Bare circuit board for a two-cell battery protector; 300,000 a year, cheap.

- Datum: midway between two touching cells, 18.4 mm across, centred at x = ±9.2 mm. The board lies on the pack's insulating sheet, which covers their ends, and stays 0.5 mm inside the outline around both.
- Parts on top are up to 1.45 mm tall; total height is 3 mm at most.
- Three steel plates, 6.2 × 2.8 mm (long side along x), are soldered on at (-9.6, 5.6), (9.6, 5.6) and (0, -5.3). A nickel strip up to 5 mm wide folds over the nearest long edge onto each.
- Three hand-soldered wires arrive from the -x end at y = 2.8, -0.25 and -3.25; the outer two carry power.
- Four switch packages, 6.4 mm across their leads in y, are centred at (-1.8, 1.15), (2, 1.15), (5.8, -0.45) and (9.6, -0.45).
- 10 A continuous flows from the lowest wire to the switches, shared equally, then to the plate at x = 9.6.

The cells' round ends rule out a 33 × 16 mm rectangle, whose corners would stick out 1.6 mm. I use two 8 mm radius lobes with flat ends, where the board breaks from its panel.

Copper stays 0.5 mm from the routed edge, and each plate needs another 0.1 mm for its solder fillet. The folding edges therefore lie 0.6 mm outside the plates, at y = 7.6 and y = -7.3. The notch corners have a 1 mm radius, to suit a 2 mm cutter.

The middle plate blocks the way along the lower edge, so the return current needs a second copper layer. The material is FR4, 0.8 mm thick; 1.6 mm would exceed the height limit.

Fourteen plated holes of 0.45 mm pin the wire pads against pull: four, four and six. Another 55 vias of 0.4 mm join the two faces. Sixteen of them, four under each switch package, carry 10 / 16 = 0.625 A each.

CAD program (FreeCAD, mm):

```python
"""Board."""

import FreeCAD as App
import Part
from FreeCAD import Vector

BOARD_L = 33
BOARD_T = 0.8
LOBE_R = 8
LOBE_X = 9.75
WAIST_Y = -7.3  # the BM strip folds over this edge; set out for the plate's land
WAIST_R = 3
NOTCH_X, NOTCH_Y = 5.6, 7.6  # the B+ and B- strips fold over these edges; set out for the plates' lands
ROUTER_R = 1
WIRE_HOLE_D, WIRE_HOLE_ROWS = 0.45, 1.3
WIRE_PADS = {  # y, length, columns of holes
    "P+": (2.8, 3.9, (-15.4, -13.3)),
    "T": (-0.25, 3.4, (-15.4, -13.6)),
    "P-": (-3.25, 4.1, (-15.4, -13.2, -12.2)),
}
WIRE_HOLES = {name: [(x, y + side * WIRE_HOLE_ROWS / 2) for x in columns for side in (1, -1)]
              for name, (y, _, columns) in WIRE_PADS.items()}
FET_X, FET_PITCH, FET_Y = -1.8, 3.8, (1.15, 1.15, -0.45, -0.45)  # the last two give way to the B- vias
FETS = [(FET_X + i * FET_PITCH, y) for i, y in enumerate(FET_Y)]
VIA_D, VIA_PITCH = 0.4, 0.8
VIA_ROWS = [(-2.5, 5.5, 4), (1.1, 5.5, 4), (5.8, 3.7, 7)]  # first x, y, count; the last row clears the B- land
PLUS_VIAS = [(-13.4, 6.1), (-13.4, 5.25), (-13.4, 4.4), (-14.4, 5.25), (-15.3, 4.4)]
CELL_VIAS = [(x + i * VIA_PITCH, y) for x, y, count in VIA_ROWS for i in range(count)]
RETURN_VIAS = [(-14.2, -5.1), *[(x, y) for x in (-13.05, -11.85) for y in (-5.1, -6.1)],
               *[(x, y) for x in (-10.7, -9.55, -8.4) for y in (-5.8, -6.75)]]
THERMISTOR_VIAS = [(-9.15, 3.3), (-9.15, 2.5)]
STEP_VIA = (4.1, -1.6)  # where the row of MOSFETs steps
SOURCE_VIA_DX, SOURCE_VIA_DY = (-0.95, -0.05), (-1.5, -0.6)  # under each MOSFET
GATE_VIA_DX, GATE_VIA_DY, GATE_FEED_DY = -0.95, 1.65, 0.3  # under each MOSFET; the feed under the first only
SOURCE_VIAS = [(x + dx, y + dy) for x, y in FETS for dx in SOURCE_VIA_DX for dy in SOURCE_VIA_DY]
GATE_FEED_VIA = (FET_X + GATE_VIA_DX, FET_Y[0] + GATE_FEED_DY)
GATE_VIAS = [(x + GATE_VIA_DX, y + GATE_VIA_DY) for x, y in FETS]
VIAS = [*PLUS_VIAS, *CELL_VIAS, *RETURN_VIAS, *THERMISTOR_VIAS, STEP_VIA, *SOURCE_VIAS, GATE_FEED_VIA, *GATE_VIAS]


def upright_edges(shape):
    """The edges that run through the thickness of the board."""
    return [edge for edge in shape.Edges if abs(edge.CenterOfMass.z - BOARD_T / 2) < 1e-4]


waist = Part.makeBox(2 * LOBE_X, LOBE_R - WAIST_Y, BOARD_T, Vector(-LOBE_X, WAIST_Y, 0))
lobes = [Part.makeCylinder(LOBE_R, BOARD_T, Vector(x, 0, 0)) for x in (-LOBE_X, LOBE_X)]
board = waist.multiFuse(lobes).removeSplitter()
board = board.makeFillet(
    WAIST_R, [edge for edge in upright_edges(board) if abs(edge.CenterOfMass.y - WAIST_Y) < 1e-4]
)

# flat ends, where the board breaks from its panel
board = board.common(
    Part.makeBox(BOARD_L, 3 * LOBE_R, BOARD_T, Vector(-BOARD_L / 2, -3 * LOBE_R / 2, 0))
)

# notches for the strips
for x in (-NOTCH_X - 2 * LOBE_R, NOTCH_X):
    notch = Part.makeBox(2 * LOBE_R, LOBE_R, BOARD_T, Vector(x, NOTCH_Y, 0))
    board = board.cut(notch.makeFillet(ROUTER_R, upright_edges(notch)))

holes = [Part.makeCylinder(WIRE_HOLE_D / 2, BOARD_T, Vector(x, y, 0))
         for pad_holes in WIRE_HOLES.values() for x, y in pad_holes]
holes += [Part.makeCylinder(VIA_D / 2, BOARD_T, Vector(x, y, 0)) for x, y in VIAS]
board = board.cut(holes).removeSplitter()

result = board
Part.show(result)
```
